Background: the user of a site heater sets the room temperature by turning this part on a sheet steel panel. Heights are from the panel's outer face.

- Potentiometer shaft: 6 mm, with a flat 1.5 mm deep from 4.7 mm up to its end at 14.2 mm. Halfway through its turn the flat faces up. The part must push on without tools and not work loose. A bought spring ring for an 8.3 mm hub may be used.
- The potentiometer turns 300° and its inner stops are weak. The part must stop 5° short of them at each end.
- A steel pin, 4 mm thick and 6 mm high, stands on the panel 15 mm above the shaft's axis to stop it.
- A hard twist of 1 Nm against the stop must do no harm.
- Turned in work gloves; the setting must be visible.
- Nothing may reach further than 28 mm from the axis.
- The plastic must not feed a fire.

Gloves call for a large grip, so the part is 44 mm across and 15 mm high. It is moulded in flame-retardant ABS with 2 mm walls and an open underside.

A rib inside, on a 15 mm radius, meets the pin at ±145°. That gives 290° of turn and spares the potentiometer. At 1 Nm the pin pushes with 67 N. Because the rib is curved, the push meets it 30° off its length: 58 N goes along it and 33 N outward, across its thickness. The rib's root is 14 mm long, 1.6 mm thick and 8.2 mm from the pin's top. On a rib that stood free, the outward part alone would give 33 × 8.2 / (14 × 1.6² / 6) = about 45 MPa there, and the part along the rib adds about 9 MPa.

Flame-retardant ABS yields at about 40 MPa, so a free rib could break under a hard twist. Two radial webs, 1.2 mm thick and as high as the rib, therefore join it to the outer wall, 2 mm in from each of its ends. Rib and wall stand 3.8 mm apart at the root, middle to middle, and take the outward push as a pair: it pulls on the rib with 33 × 8.2 / 3.8 = 71 N, which is about 3 MPa over 14 × 1.6 mm. With the 9 MPa from the part along the rib, that makes about 12 MPa, well under the yield. The webs stay more than 1 mm clear of the pin.

The hub is 8.3 mm across, and its D-shaped bore narrows from 6.05 to about 5.9 mm. A 1.4 mm slit lets it open over the shaft, and the spring ring closes it again. A groove in the top, 0.5 mm deep, is the pointer.

The model, in CadQuery:

```python
"""Thermostat knob. z = 0 is its open rim, 1.2 mm above the panel's outer face; at mid-turn the pin is toward +y."""

from math import degrees, radians, tan
import cadquery as cq

KNOB_D = 44
KNOB_H = 15
KNOB_WALL = 2
KNOB_SWING = 145
STOP_R, STOP_PIN, STOP_RIB = 15, (4, 6), 1.6  # the knob's own stop, 5 degrees short of the potentiometer's
STOP_WEB = (20, 1.2)  # the webs behind the rib: degrees from its middle, and thickness
POT_D = 6
POT_FLAT = 1.5


def turned(*profile):
    """A round body from its (radius, z) corners."""
    return cq.Workplane("XZ").polyline(profile).close().revolve(360, (0, 0), (0, 1))


def dee(d, flat, z0, z1, angle):
    """The bore for a shaft with a flat on top, narrowing toward z1."""
    inset = (z1 - z0) * tan(radians(angle))
    y = d / 2 - flat
    above_flat = (
        cq.Workplane("YZ")
        .polyline([(y, z0), (d, z0), (d, z1), (y - inset, z1)])
        .close()
        .extrude(d, both=True)
    )
    return turned((0, z0), (d / 2, z0), (d / 2 - inset, z1), (0, z1)).cut(above_flat)


def slit(length, width, z0, z1, angle):
    """A straight slit that narrows toward z1."""
    w0 = width / 2
    w1 = w0 - (z1 - z0) * tan(radians(angle))
    return (
        cq.Workplane("YZ")
        .polyline([(-w0, z0), (w0, z0), (w1, z1), (-w1, z1)])
        .close()
        .extrude(length / 2, both=True)
    )


def stop_rib(z0, z1, angle):
    """The rib whose ends meet the stop pin, narrowing from z0 down to z1."""
    half = 180 - KNOB_SWING - degrees((STOP_PIN[0] + STOP_RIB - 0.15) / 2 / STOP_R)
    w0 = STOP_RIB / 2
    w1 = w0 - (z0 - z1) * tan(radians(angle))

    def rounded_end(side):
        return (
            cq.Workplane("XZ")
            .polyline([(STOP_R, z0), (STOP_R + side * w0, z0), (STOP_R + side * w1, z1), (STOP_R, z1)])
            .close()
            .revolve(180, (STOP_R, 0), (STOP_R, 1))
        )

    arc = (
        cq.Workplane("XZ")
        .polyline([(STOP_R - w0, z0), (STOP_R + w0, z0), (STOP_R + w1, z1), (STOP_R - w1, z1)])
        .close()
        .revolve(2 * half, (0, 0), (0, 1))
    )
    first, last = -90 - half, -90 + half
    return (
        arc.rotate((0, 0, 0), (0, 0, 1), first)
        .union(rounded_end(-1).rotate((0, 0, 0), (0, 0, 1), first))
        .union(rounded_end(1).rotate((0, 0, 0), (0, 0, 1), last))
    )


def stop_web(side, z0, z1, angle):
    """A web that ties one end of the stop rib to the outer wall, narrowing from z0 down to z1."""
    turn, width = STOP_WEB
    w0 = width / 2
    w1 = w0 - (z0 - z1) * tan(radians(angle))
    return (
        cq.Workplane("YZ", origin=(STOP_R, 0, 0))
        .polyline([(-w0, z0), (w0, z0), (w1, z1), (-w1, z1)])
        .close()
        .extrude(KNOB_D / 2 - STOP_R)
        .rotate((0, 0, 0), (0, 0, 1), -90 + side * turn)
        .intersect(turned((0, 0), (KNOB_D / 2 - 1, 0), (KNOB_D / 2 - 3.5, KNOB_H), (0, KNOB_H)))  # it ends inside the wall
    )


r, ceiling = KNOB_D / 2, KNOB_H - KNOB_WALL

pointer = (
    cq.Workplane("XY", origin=(0, -r / 2 + 1, KNOB_H))
    .slot2D(14, 1.5, 90)
    .extrude(-0.5)
)

result = (
    turned((0, 0), (r, 0), (r - 2.5, KNOB_H), (0, KNOB_H))
    .faces(">Z")
    .edges()
    .fillet(1.5)
    .cut(turned((0, 0), (r - KNOB_WALL, 0), (r - KNOB_WALL - 2.2, ceiling), (4.21, ceiling), (4.13, 4), (0, 4)))
    .cut(dee(POT_D + 0.05, POT_FLAT, 4, ceiling, 0.4))  # grips a 6 mm D shaft
    .cut(slit(12, 1.4, 4, ceiling - 1, 1))  # the slit lets the boss spring
    .union(stop_rib(ceiling, 0.5, 0.6))
    .union(stop_web(-1, ceiling, 0.5, 0.6))  # without its webs the rib could break at 1 Nm
    .union(stop_web(1, ceiling, 0.5, 0.6))
    .cut(pointer)
)
```
